- Ties the wooden front knob of a hand plane to its iron body.
- Datum: the top of a boss on the body, tapped No. 12-24 (5.49 × 1.058 mm), with full thread 10.2 mm deep.
- A brass nut sits in the knob, its lower face 38.9 mm above the datum. It has the same thread, open below, also 10.2 mm deep.
- The wood shrinks in dry winters, so the nut must be able to follow it down by a millimetre or more.
- Pull: about 300 N, all that the wood under the nut can bear.
- Hidden in the wood; some damp.
- 20,000 a year.

With the same thread at both ends, a piece of straight wire will do: S235, cut to length, threaded 11 mm at each end, chamfered and zinc plated against damp.

The length is what needs care. Each end enters its thread by 8.5 mm, eight turns, so the rod is 38.9 + 2 × 8.5 = 55.9 mm long. That leaves 1.7 mm of unused thread in each hole, and the nut can follow shrinking wood before the rod reaches the end of either.

Strength is ample: the thread's core is about 4.2 mm across, so 300 N makes 22 MPa.

The part in CadQuery (millimetres):

```python
"""Knob rod. z = 0 is its lower end, 8.5 mm below the top of the boss."""

import cadquery as cq

NO_12 = (5.49, 1.058)
KNOB_SEAT = 6.5
KNOB_BOSS_TOP = 16
ROD_IN = 8.5
KNOB_H = 64
BARREL_L = 16
KNOB_NUT_SEAT = KNOB_H - BARREL_L + 0.4
KNOB_ROD_L = KNOB_SEAT + KNOB_NUT_SEAT + ROD_IN - KNOB_BOSS_TOP + ROD_IN
d = NO_12[0]
length = KNOB_ROD_L

result = (
    cq.Workplane("XY")
    .circle(d / 2)
    .extrude(length)
    .edges("%CIRCLE")
    .chamfer(d / 10)
)
```
